- The face on which users bolt grippers to a 7 kg robot.
- Tool side: ISO 9409-1-40-4-M6. Outside 50 h8, recess 25 H7, four M6 on a 40 circle at 45 degrees, a 6 H7 pin hole on that circle at 180 degrees.
- Datum: the face of the last reducer, and its axis.
- Reducer: output 44 across, bore 20 and 2.5 deep, eight M3 threads on a 37 circle, the first at 22.5 degrees. From the bore a hole of 16 runs on into the reducer's grease, and the flange must shut it.
- The reducer's case doesn't turn with the output. It is 58 across, and its front lies 2 behind the datum. It has a zero mark at 210 degrees, which needs a partner here.
- The tool's face must lie 9 from the datum, with nothing standing above it.
- Peak torque 23 N m; tipping moment about 16 N m with acceleration.
- Tools are changed often, in oil mist. 400 a year.

Users will drive M6 screws in and out for years, so the threads decide the material. In C45 they last, and the full 9 mm of thickness gives 1.5 diameters of thread. But the threads are open to the reducer's face. A tool screw that reaches in more than 9 bears on it, feels tight while the tool is loose, and pries on the flange's own screws. The reach is therefore limited to 8, which still gives 1.3 diameters. The robot's manual must say so, but it is seldom at hand when a tool is changed, so the tool's face says it too: "M6, MAX 8" is lasered through the blackening at 0 degrees, where a strip 8 wide lies free between two counterbores. The part is turned from bar, then drilled, reamed and tapped on the mill.

A spigot of 19.96, 2 high, centres the flange in the reducer. The 25 recess is 5 deep and leaves 4 mm of floor outside the spigot. The floor has no hole, and with liquid gasket on the reducer's face it keeps the grease in. Eight M3 screws hold it. At peak each has 23 / 0.0185 / 8 = 155 N to carry across, which their clamping takes by friction. Their heads sink 3.5, below the tool's face.

The two screw circles are only 1.5 in radius apart, so the holes interleave, with about 1.5 mm of steel between counterbore and thread. A 4 mm notch in the rim at 210 degrees marks zero. The flange is blackened, which keeps the fits true.

CAD program (build123d, mm):

```python
"""Tool flange."""

import math
from collections import namedtuple
from build123d import *

ZERO_MARK = (2, 7, 1.5)  # width, length and depth of the grooves that meet across a joint's seam at its zero
LEAD_IN = 0.5
FIT = 0.04
PITCH = {2: 0.4, 3: 0.5, 4: 0.7, 5: 0.8, 6: 1, 32: 1.5}
CLEARANCE = {2: 2.4, 3: 3.4, 4: 4.5, 5: 5.5, 6: 6.6}
COUNTERBORE = {3: 6.2, 4: 8, 5: 10, 6: 11}
Wave = namedtuple("Wave", "length output plate nose_d nose flange top seat body cup rim mouth hub output_circle case_circle rear_circle")
WAVE_14 = Wave(38, 44, 10, 58, 2, 73, 27.5, 35, 56, 36, 33.5, 32, 14, (8, 37, 3), (8, 65, 3), (4, 47, 3))
RECESS = 2
TOOL_D, TOOL_THICK, TOOL_CIRCLE, TOOL_RECESS, TOOL_PIN, TOOL_SPIGOT = 50, 9, (4, 40, 6), (25, 5), 6, 20
TOOL_NOTCH = (4, 210)  # J6 zero: width, and angle on the flange


def polar(r, angle):
    return r * math.cos(math.radians(angle)), r * math.sin(math.radians(angle))


def ring(circle, half=False):
    """The places on a screw circle, the first on +x or half a pitch past it."""
    count, d = circle[:2]
    return [polar(d / 2, 360 * (k + half / 2) / count) for k in range(count)]


def facing(way, at=0, centre=(0, 0, 0)):
    """The plane that looks along way, at that coordinate."""
    origin, axis = list(centre), "XYZ".index(way[1])
    origin[axis] = at
    normal = [int(way[0] + "1") * (k == axis) for k in range(3)]
    return Plane(origin, (0, normal[0], 0) if axis == 0 else (1, 0, 0), normal)


def corners(points):
    """A closed path as (point, middle of the arc that leads to it or None). A third number rounds a corner, or chamfers it if negative."""
    path = []
    for before, here, after in zip(points[-1:] + points[:-1], points, points[1:] + points[:1]):
        p, size = Vector(here[:2]), here[2] if len(here) > 2 else 0
        a, b = ((Vector(q[:2]) - p).normalized() for q in (before, after))
        half = math.radians(a.get_angle(b)) / 2
        if size > 0:
            path += [(p + a * size / math.tan(half), None), (p + b * size / math.tan(half), p + (a + b).normalized() * (size / math.sin(half) - size))]
        else:
            path += [(p - a * size, None), (p - b * size, None)] if size else [(p, None)]
    return path


def outline(points):
    path = corners(list(points))
    edges = [Edge.make_three_point_arc(a, via, b) if via else Edge.make_line(a, b) for (a, _), (b, via) in zip(path[-1:] + path[:-1], path) if (a - b).length > 1e-6]
    face = Face(Wire(edges))
    return face if face.normal_at().Z > 0 else -face


def hull(r1, r2, a, b):
    """Two circles, about a and b, and their common tangents."""
    a, b = Vector(a), Vector(b)
    way = math.degrees(math.atan2((b - a).Y, (b - a).X))
    side = math.degrees(math.acos((r1 - r2) / (b - a).length))
    p = [a + polar(r1, way + t) for t in (side, 180, -side)] + [b + polar(r2, way + t) for t in (-side, 0, side)]
    return Face(Wire([Edge.make_three_point_arc(*p[:3]), Edge.make_line(p[2], p[3]), Edge.make_three_point_arc(*p[3:]), Edge.make_line(p[5], p[0])]))


def prism(face, start, end, at=Plane.XY, mode=Mode.ADD):
    return extrude(at.offset(start) * face, end - start, dir=at.z_dir, mode=mode)


def turn(profile, at=Plane.XY, mode=Mode.ADD):
    """Revolves a profile of (radius, height) about the plane's normal."""
    return revolve(at.location * Rot(90, 0, 0) * outline(profile), Axis(at.origin, at.z_dir), mode=mode)


Holes = namedtuple("Holes", "face spots d depth thread tap sink ream", defaults=(0, 0, None, False))


def tapped(face, spots, m, length, through=False):
    return Holes(face, spots, round(m - PITCH[m], 1), length + (not through) * 3 * PITCH[m], m, length)


def cleared(face, spots, m, depth, sunk=0):
    return Holes(face, spots, CLEARANCE[m], depth, sink=(COUNTERBORE[m], sunk) if sunk else None)


def drill(*patterns):
    for holes in patterns:
        for d, depth in ((holes.d, holes.depth), (holes.thread, holes.tap), holes.sink or (0, 0)):
            if d:
                with Locations(*[holes.face.location * Location(p) for p in holes.spots]):
                    Cylinder(d / 2, depth, align=(Align.CENTER, Align.CENTER, Align.MAX), mode=Mode.SUBTRACT)


def zero_mark(r, angle, width=ZERO_MARK[0]):
    """The section of a zero groove in a skin of this radius."""
    inner = r - ZERO_MARK[2] + width / 2
    return hull(width / 2, width / 2, polar(inner, angle), polar(inner + 4, angle))


TOOL_PROFILE = [(0, -RECESS), (TOOL_SPIGOT / 2 - FIT / 2, -RECESS, -LEAD_IN), (TOOL_SPIGOT / 2 - FIT / 2, 0), (TOOL_D / 2, 0, -LEAD_IN), (TOOL_D / 2, TOOL_THICK, -LEAD_IN),
                (TOOL_RECESS[0] / 2, TOOL_THICK, -LEAD_IN), (TOOL_RECESS[0] / 2, TOOL_THICK - TOOL_RECESS[1]), (0, TOOL_THICK - TOOL_RECESS[1])]
TOOL_FACE = facing("+Z", TOOL_THICK)  # lasered "M6, MAX 8" at 0 degrees: tool screws that reach in more than 9 bear on the reducer
TOOL_HOLES = {"tool": tapped(TOOL_FACE, ring(TOOL_CIRCLE, True), 6, TOOL_THICK, True),
              "pin": Holes(TOOL_FACE, [(-TOOL_CIRCLE[1] / 2, 0)], TOOL_PIN, TOOL_THICK, ream=True),
              "reducer": cleared(TOOL_FACE, ring(WAVE_14.output_circle, True), 3, TOOL_THICK, 3.5)}


def tool_notch():
    width, angle = TOOL_NOTCH
    return zero_mark(TOOL_D / 2, angle, width)


with BuildPart() as flange:
    turn(TOOL_PROFILE)
    prism(tool_notch(), 0, TOOL_THICK, mode=Mode.SUBTRACT)
    drill(*TOOL_HOLES.values())

result = flange.part
```
